At the side of a microscope's head, a rod is pulled out or pushed in to share the light with a camera. Its end needs a fingertip grip.

- Rod: 5.96 mm diameter, ending in a shoulder with an M4 thread that stands out 8 mm beyond it.
- The rod passes a 9 mm hole in the head's cover; with the rod pushed in, its shoulder is 4.5 mm outside the cover. The grip must never enter that hole.
- Pull and push: about 2 N over 24 mm, often with gloves and in the dark.
- It goes on last, from outside, and stays on.
- Annual need: 400.

Two newtons need only a small grip, but gloved fingers must not slide off along the axis. So I cut rings round it instead of a lengthwise knurl: five grooves, 1 mm wide and 0.7 mm deep, at 3 mm pitch. They are felt at once in the dark.

The knob is 11 mm in diameter, 2 mm more than the cover's hole, and 17 mm long, enough for thumb and finger. The last 2 mm are left plain as an end rim.

An M4 thread 10 mm deep takes the rod's 8 mm end, so the knob seats on the rod's shoulder and not on the bottom of its hole. Thread lock keeps it there. It is turned from 6061 bar in one clamping, with the grooves cut in the same pass, and anodised against finger wear.

The model, in CadQuery:

```python
"""Rod knob."""

import cadquery as cq

COARSE = {2: 0.4, 3: 0.5, 4: 0.7, 5: 0.8, 6: 1}

# Knob with chamfered ends
body = cq.Workplane("XY").circle(11 / 2).extrude(17).edges("%CIRCLE").chamfer(0.3)

# Grip grooves
for z in range(0, 15, 3):
    groove = cq.Workplane("XY", origin=(0, 0, z + 2)).circle(6).circle(9.6 / 2).extrude(1)
    body = body.cut(groove)

# Groove mouths are chamfered by a third of the groove's depth
body = (
    body.edges("%CIRCLE")
    .filter(lambda e: e.radius() > 5.4 and 1 < e.Center().z < 16)
    .chamfer((11 - 9.6) / 2 / 3)
)

# Tapped M4 hole; the tap's pilot goes three pitches further
d, depth, pitch = 4, 10, COARSE[4]
result = (
    body.faces("<Z")
    .workplane(origin=(0, 0, 0))
    .cboreHole(d - pitch, d, depth, depth + 3 * pitch)
)
```
